- Part: the fairing on the bow of a 150 mm round hull that runs at up to 1.5 m/s with less than a third of it above water. Three a year.
- It fits over a spigot 143 mm across and 16 mm long, and butts against a 150 mm flange. That flange face is the datum.
- The spigot has three M4 threads, 10 mm from the datum: one on each side and one underneath. Button heads are 7.6 mm across.
- Foam will later be glued inside from 30 mm forward of the datum to the tip. A plug of the same foam, 126 mm across, reaches back from there to 10 mm behind the datum. The space round the plug and behind it is wet: it must fill and drain quickly, and hold no air.
- No longer than 140 mm.
- Sea water, sun, and bumps against a quay or a boat's side.

Three cones a year will not pay for a mould, so it is printed in PA12, base down, then filled and painted.

The outside is a tangent ogive, 127 mm long. It leaves the flange flush at 150 mm and ends in a round tip of 36 mm radius, which is blunt enough to take a bump. The wall is 2.5 mm.

For the first 17 mm the bore is 143.6 mm, which gives 0.3 mm of play all round the spigot and 1 mm beyond its end. The three screw holes have flats 8.2 mm across at 74 mm radius, so the heads bear squarely on 2.2 mm of wall.

Three 8 mm holes underneath, centred 23 mm from the base, let water in and out. Their edge stops at 27 mm, clear of the full-width foam at 30, and the foam plug stands nearly 8 mm inside the wall there. A 2.5 mm hole on top, at 20 mm, lets the air go.

The middle hole is on the lowest line and drains the cone to within half a millimetre. The outer two stand 37.5 mm to each side of that line, and alone they would leave a pool about 8 mm deep between them. The middle hole's edge is 4.9 mm from the flat of the screw underneath.

The part in OpenSCAD (millimetres):

```openscad
// Nose cone.
//
// z = 0 is the flange face, z runs forward to the tip and y is up. So PORT points down here, and STARBOARD up.

$fn = 96;

HULL_R = 75;
NOSE_LEN = 127;
EDGE = 0.5;  // twice this is the room beyond the end of the spigot
SEAT_BORE_R = 67;
SEAT_LEN = 16;
NOSE_TIP_R = 36;
CONE_WALL = 2.5;
CONE_BORE_R = 71.8;
NOSE_SCREWS = [0, 180, 270];
CONE_SCREW_AT = 10;
CONE_SPOT_R = 74;
CONE_SPOT_D = 8.2;
FLOOD_D = 8;
FLOOD_AT = 23;
AIR_D = 2.5;
AIR_AT = 20;
CLEARANCE_M4 = 4.5;
PORT = [90, 0, 0];
STARBOARD = [-90, 0, 0];
eps = 0.01;

function polar(r, angle) = [r * cos(angle), r * sin(angle)];

// Places round z that point outward.
module radial(r, z, angles) {
    for (a = angles)
        rotate([0, 0, a]) translate([r, 0, z]) rotate([0, 90, 0]) children();
}

module sink(d, deep) {
    translate([0, 0, -deep]) cylinder(d = d, h = deep);
}

// A tangent ogive with a round tip.
module ogive(length, tip_r, inset) {
    tip_z = length - tip_r;
    rho = (pow(tip_z, 2) + pow(HULL_R, 2) - pow(tip_r, 2)) / (2 * (HULL_R - tip_r));
    turn = atan2(tip_z, rho - HULL_R);
    side_steps = 48;
    tip_steps = 32;
    polygon(concat(
        [[0, 0]],
        [for (i = [0:side_steps]) [HULL_R - rho, 0] + polar(rho - inset, turn * i / side_steps)],
        [for (i = [1:tip_steps]) [0, tip_z] + polar(tip_r - inset, turn + (90 - turn) * i / tip_steps)]
    ));
}

module cone_inside(length, tip_r, start) {
    intersection() {
        ogive(length, tip_r, CONE_WALL);
        translate([0, start]) square([HULL_R, length]);
    }
}

module shell(length, tip_r, screws) {
    difference() {
        rotate_extrude($fn = 192) difference() {
            ogive(length, tip_r, 0);
            translate([0, -eps]) square([CONE_BORE_R, SEAT_LEN + 2 * EDGE + eps]);
            cone_inside(length, tip_r, SEAT_LEN + 2 * EDGE - eps);
        }
        radial(HULL_R + 1, CONE_SCREW_AT, screws) {
            sink(CONE_SPOT_D, HULL_R + 1 - CONE_SPOT_R);
            sink(CLEARANCE_M4, HULL_R - SEAT_BORE_R);
        }
        for (side = [-1, 0, 1])  // the middle one drains the lowest line
            translate([side * HULL_R / 2, -HULL_R, FLOOD_AT]) rotate(PORT) sink(FLOOD_D, HULL_R);
        translate([0, HULL_R, AIR_AT]) rotate(STARBOARD) sink(AIR_D, HULL_R);
    }
}

shell(NOSE_LEN, NOSE_TIP_R, NOSE_SCREWS);
```
